When the lid of a wiper motor closes, three flat conductors in it must plug themselves into the brush gear. This part receives one of them.

- The conductor is 2.04 mm wide and 0.8 mm thick. It arrives from above, flat side first, up to 0.3 mm off to either side. Its long free end gives sideways, and takes up over half of that.
- Datum: the conductor's centre when closed. The plastic plate that carries this part offers a flat seat from 7.7 to 12.1 mm below it. Two ribs, 0.6 mm high and 4.1 mm apart, flank that seat.
- Neighbouring contacts stand 5 mm apart. The lid is 7 mm above the datum.
- Contact force: 2 to 5 N a side when centred, after years at up to 80 °C.
- It carries 5 A, and 20 A for a moment. A lead is welded on beside its fixing.
- Number needed: 300,000 a year, three in each motor.

Two sprung tines grip the conductor's edges, so the part can be a flat blank with no bends. It is stamped from 0.6 mm phosphor bronze, which keeps its spring when warm, and tinned for the contact. At 4 mm wide it leaves 1 mm to its neighbour.

The tines are 9.1 mm long from root to nib. The nibs stand 1.64 mm apart, so the conductor spreads each by 0.2 mm. A tine 1 mm wide all along would press with 4.4 N and bend mostly at its root. Tapered from 1 to 0.5 mm, which it reaches 1.4 mm below the nib, it bends all along and presses with about 2.4 N. That leaves a sixth to lose over the years before it falls below 2 N. The root then carries 2.4 × 9.1 / 0.1, about 220 MPa. With the conductor 0.3 mm off, one tine is sprung by up to 0.35 mm and carries about 380 MPa, still within the strip's spring range.

The mouth opens to 3.4 mm and so catches 0.68 mm of offset, over twice what is asked. The foot is solid, with a 1.6 mm hole for a plastic peg that is staked over. The ribs beside it keep it from turning on the peg.

The model, in CadQuery:

```python
"""Contact fork, lying flat. Its y runs up from the motor's axis; the datum, the centre of the conductor (a connector pin's tail), is at x = 0, y = 20.7."""

import cadquery as cq

CASE_RIM = 14
FORK_T, FORK_WIDTH, FORK_MOUTH, FORK_GRIP = 0.6, 4, 3.4, 0.2  # each tine is sprung this far by a connector pin's tail
FORK_TINE, FORK_NECK = 1, 0.5  # a tine tapers from its root to its nib, so that it bends all along
FORK_FOOT = 8.6
FORK_PEG_Y = 10.1
FORK_ROOT = 11.6
FORK_TOP = 22.7
FORK_PEG_D = 1.6
GASKET_GAP = 1.7
SHROUD_HEIGHT = 10
BLADE_T = 0.8
TAIL_WIDTH = 2
COVER_Z = CASE_RIM + GASKET_GAP
PIN_Z = (SHROUD_HEIGHT - BLADE_T) / 2


def rounded(corners):
    points = [corner[:2] for corner in corners]
    sketch = cq.Sketch().polygon(points + points[:1])
    for x, y, radius in corners:
        if radius:
            sketch = sketch.vertices(cq.selectors.NearestToPointSelector((x, y, 0))).fillet(radius).reset()
    return sketch


def fork_corners():
    """A contact fork, as (x, y, corner radius). A connector pin's tail slides in between its tines as the cover is closed."""
    outer, nib, level = FORK_WIDTH / 2, TAIL_WIDTH / 2 + 0.02 - FORK_GRIP, COVER_Z + PIN_Z + BLADE_T / 2
    half = [(outer, FORK_FOOT, 1), (outer, FORK_TOP, 0.15), (FORK_MOUTH / 2, FORK_TOP, 0.15), (nib, level + 0.6, 0.5), (nib, level - 0.6, 0.5),
            (outer - FORK_NECK, level - 1.4, 0.5), (outer - FORK_TINE, FORK_ROOT, 1)]
    return half + [(-x, y, r) for x, y, r in reversed(half)]


profile = rounded(fork_corners()).push([(0, FORK_PEG_Y)]).circle(FORK_PEG_D / 2, mode="s").reset()
fork = cq.Workplane("XY").placeSketch(profile).extrude(FORK_T)

result = fork
```
